Two carriages close a drone's gripper by sliding toward each other. Design the frame that guides them. Datum: centre of its underside, x right, y rear.

- Rods: two, 2 x 95 mm, at y = ±6.25, z = 11.5, pushed in from the right and held by clips inside that end.
- Carriages: 32 mm wide. Outward they must stop at x = ±42. Inward their racks' ends stop at x = ±17.5. The racks run at 8 to 13 mm from the middle, z = 3.8 to 8, the left one in front. The left carriage has a crank channel reaching y = -18.5.
- Pinion: at the centre, on a 5 mm axle with an M2 bolt.
- Posts below, from x = ±20.5 to ±29: M2 screws at x = ±24.75, y = -3.8 and 10; pegs, 2.8 mm across, at y = 3.
- Sensor board: 27 x 31 mm, holes 21 x 25 mm apart, centred at x = -63, on 1.7 x 6 mm tapping screws.
- Radio module: 24 x 11 mm, taped to the outside of the rear wall at x = 37, z = 13.
- Leads to keep out of the rotors' ducts: the servo's, 3.6 x 1.2 mm and on edge, at x = -57, y = 14, z = -8; the radio's, 1.2 mm, at x = 20, y = 20.5, z = 3. The right carriage's lamp has two 0.9 mm leads, which pass x = 43.5, y = 14, z = 21.

The inner stops take 44 N; the aircraft hangs with 5 N. Outdoors, ten a year.

The frame holds rods, pinion and stops in line, so I make them in one piece. Resin printing suits that at ten a year, with the floor down and the racks' track free of supports.

It is a tray of 90 x 37 x 18.5 mm with a 3.5 mm floor. The end walls' inner faces, at ±42 mm, are the outer stops. Side walls stand only at the right, because the crank channel travels through the left half.

The rod bores are 2.15 mm. They run through the right wall and end blind in the left one, so a clip at one end keeps each rod. Pads thicken the walls there.

Each inner stop is a block 4 mm long, 4.5 mm wide and 4 mm high. At 44 N its foot sees about 8 MPa. A low rib, 0.2 mm behind each rack, keeps it in mesh.

The axle sits 1.2 mm deep in the floor, which centres it. A 2.5 mm shelf with four bosses carries the board.

The model, in CadQuery:

```python
"""Guide frame. An open tray: two end walls for the rods, short side walls at the right, and the sensor board's shelf at the left.

The underside is at z = 31 here, so all heights are 31 mm more than the brief's.
"""

import math

import cadquery as cq

CORNERS = [(1, -1), (1, 1), (-1, 1), (-1, -1)]  # front right, rear right, rear left, front left
PILOT = {1.7: 1.35, 2.2: 1.75}
CLEAR = {1.6: 1.9, 2: 2.4, 2.2: 2.6, 3: 3.4}
NUT = {1.6: (3.2, 1.3), 2: (4, 1.6), 3: (5.5, 2.4)}  # across flats, height
NUT_AF, NUT_H = NUT[2]
NUT_PLAY = 0.1
HEAD_SEAT_D = 4.8
SENSOR_X = -63
SENSOR_BOSS_H = 2.5
SENSOR_HOLES = [(sx * 10.5, sy * 12.5) for sx, sy in CORNERS]
SERVO_HOLES = (49.5, 10)
WALL_X = (20.5, 29)
FRAME_L, FRAME_W, FRAME_Z, FRAME_TOP = 90, 37, 31, 49.5
FLOOR_T, SIDE_T, END_T, SIDE_FROM = 3.5, 2, 3, 14
FLOOR = FRAME_Z + FLOOR_T
SHELF_X, SHELF_T = -80, 2.5
SENSOR_Z = FRAME_Z + SHELF_T + SENSOR_BOSS_H
FRAME_SCREWS = [(s * SERVO_HOLES[0] / 2, y) for s in (1, -1) for y in (-3.8, 10)]
FRAME_PEGS, FRAME_SINK = [(s * SERVO_HOLES[0] / 2, 3) for s in (1, -1)], 1.9
ROD_D = 2
ROD_Y = 6.25
ROD_Z = 42.5
ROD_PAD_T = 2.5
ROD_X = -46
ROD_END_PLAY = 0.2
LEAD_EYE = (FRAME_L / 2 - END_T / 2, 14, 52)
SERVO_LEAD_HOOK, RADIO_LEAD_HOOK, LEAD_HOOK_GAP = (-57, 14, 21), (20, 20.5, FRAME_Z + 2), 1.8  # the hooks' floors
SPAN_LOCKED = 25
BEAM_INSET = 3  # when closed, each carriage's pivot lies this plus half of SPAN_LOCKED from the middle, and its rack ends RACK_L inward of the pivot
MODULE = 1
TEETH = 18
PITCH_R = MODULE * TEETH / 2
GEAR_Z, GEAR_T = FLOOR + 0.3, 4.2
RACK_L = 33
RACK_BACK = 13
RIB_L, RIB_T, RIB_H, RIB_GAP = 22, 1.6, 3, 0.2  # behind each rack, at the mesh
AXLE_D = 5
AXLE_SINK, AXLE_NUT_Z = 1.2, FRAME_Z - 0.9  # the axle is centred in the floor


def block(x, y, z):
    """A box between two values on each axis."""
    return cq.Workplane("XY", origin=(min(x), min(y), min(z))).box(
        abs(x[1] - x[0]), abs(y[1] - y[0]), abs(z[1] - z[0]), centered=False
    )


def bore(start, way, d, depth, lead_in=0.0):
    """A flat-bottomed hole from a point along a direction, with a chamfer at its mouth."""
    start, way = cq.Vector(*start), cq.Vector(*way)
    tool = cq.Workplane(obj=cq.Solid.makeCylinder(d / 2, depth, start, way))
    if lead_in:
        tool = tool.union(cq.Workplane(obj=cq.Solid.makeCone(d / 2 + lead_in, d / 2, lead_in, start, way)))
    return tool


def both(half):
    return -half, half


end, half = FRAME_L / 2, FRAME_W / 2
frame = (
    block(both(end), both(half), (FRAME_Z, FRAME_TOP))
    .edges("|Z and >X")
    .fillet(2.5)
    .cut(block((END_T - end, end - END_T), both(half - SIDE_T), (FLOOR, FRAME_TOP)))
    .cut(block((END_T - end, SIDE_FROM), both(half), (FLOOR, FRAME_TOP)))
    .edges(">Z")
    .chamfer(0.4)
)

shelf = block((SHELF_X, -end), both(half), (FRAME_Z, FRAME_Z + SHELF_T)).edges("|Z and <X").fillet(2)
window = (  # window under the board
    cq.Workplane("XY", origin=(SENSOR_X, 0, FRAME_Z))
    .rect(25, 18)
    .extrude(SHELF_T)
    .edges("|Z")
    .fillet(3)
)
bosses = (
    cq.Workplane("XY", origin=(SENSOR_X, 0, FRAME_Z + SHELF_T))
    .pushPoints(SENSOR_HOLES)
    .circle(2.3)
    .extrude(SENSOR_BOSS_H)
)
frame = frame.union(shelf.cut(window)).union(bosses)

stop = RACK_L - SPAN_LOCKED / 2 - BEAM_INSET
for s in (1, -1):
    rib = s * (RACK_BACK + RIB_GAP)
    rack_rib = (  # keeps the rack in mesh and the carriage from cocking
        cq.Workplane("YZ")
        .polyline([(rib + s * y, FLOOR + z) for y, z in ((0, 0), (RIB_T, 0), (RIB_T, RIB_H), (0.5, RIB_H), (0, RIB_H - 0.5))])
        .close()
        .extrude(RIB_L / 2, both=True)
    )
    frame = (
        frame
        .union(block((s * end, s * (end + ROD_PAD_T)), both(12.5), (ROD_Z - 2.5, ROD_Z + 3.5)))  # pad round the rods' ends
        .cut(block((s * (end - END_T), s * end), both(12), (FLOOR + 1, ROD_Z - 2.5)))
        .union(block((s * stop, s * (stop + 4)), (-s * (PITCH_R - 0.5), -s * RACK_BACK), (FLOOR, GEAR_Z + GEAR_T - 0.5)))  # the racks' stops
        .union(rack_rib)
        .cut(block((s * 4.5, s * (WALL_X[0] - 1.5)), both(half - 3), (FRAME_Z, FRAME_Z + 1.8)))  # lightened from below
        .cut(block((s * (WALL_X[1] + 1.5), s * (end - END_T)), both(half - 3), (FRAME_Z, FRAME_Z + 1.8)))
    )

for y in both(ROD_Y):
    frame = frame.cut(
        bore((end + ROD_PAD_T, y, ROD_Z), (-1, 0, 0), ROD_D + 0.15, end + ROD_PAD_T - ROD_X + ROD_END_PLAY, 0.4)
    ).cut(bore((END_T - end, y, ROD_Z), (-1, 0, 0), ROD_D + 0.15, 1, 0.4))

eye_foot = LEAD_EYE[2] - FRAME_TOP + 1
eye = (  # eye for the lamp's leads
    cq.Workplane("XZ", origin=LEAD_EYE)
    .circle(2)
    .extrude(1.25, both=True)
    .moveTo(0, -eye_foot / 2)
    .rect(END_T, eye_foot)
    .extrude(1.25, both=True)
    .cut(cq.Workplane("XZ", origin=LEAD_EYE).circle(1.2).extrude(1.25, both=True))
)
frame = frame.union(eye)

for (x, y, z), root in ((SERVO_LEAD_HOOK, FRAME_Z), (RADIO_LEAD_HOOK, FLOOR)):  # hooks that keep the two long leads out of the ducts
    frame = (
        frame
        .union(block((x - 2, x + 2), (y - LEAD_HOOK_GAP / 2 - 3, y), (z - 2, root)))
        .union(block((x - 2, x + 2), (y - LEAD_HOOK_GAP / 2 - 1.1, y + LEAD_HOOK_GAP / 2 + 1.6), (z - 2, z + 5)))
        .cut(block((x - 2, x + 2), (y - LEAD_HOOK_GAP / 2, y + LEAD_HOOK_GAP / 2), (z, z + 10)))
    )

nut_pocket = (  # pocket of the axle's nut
    cq.Workplane("XY", origin=(0, 0, AXLE_NUT_Z))
    .polygon(6, (NUT_AF + NUT_PLAY) / math.cos(math.pi / 6))
    .extrude(NUT_H)
)
frame = (
    frame
    .union(cq.Workplane("XY", origin=(0, 0, AXLE_NUT_Z)).circle(4).extrude(FRAME_Z - AXLE_NUT_Z))
    .cut(bore((0, 0, FLOOR), (0, 0, -1), AXLE_D + 0.1, AXLE_SINK))
    .cut(bore((0, 0, FLOOR), (0, 0, -1), CLEAR[2], FLOOR - AXLE_NUT_Z))
    .cut(nut_pocket)
)

frame = (
    frame
    .copyWorkplane(cq.Workplane("XY", origin=(0, 0, FLOOR)))
    .pushPoints(FRAME_SCREWS)
    .cboreHole(CLEAR[2], HEAD_SEAT_D, FRAME_SINK, FLOOR_T)
)
for x, y in FRAME_PEGS:
    frame = frame.cut(bore((x, y, FRAME_Z), (0, 0, 1), 3.1, FLOOR_T))
for x, y in SENSOR_HOLES:
    frame = frame.cut(bore((SENSOR_X + x, y, SENSOR_Z), (0, 0, -1), PILOT[1.7], SENSOR_Z - FRAME_Z))

result = frame
```
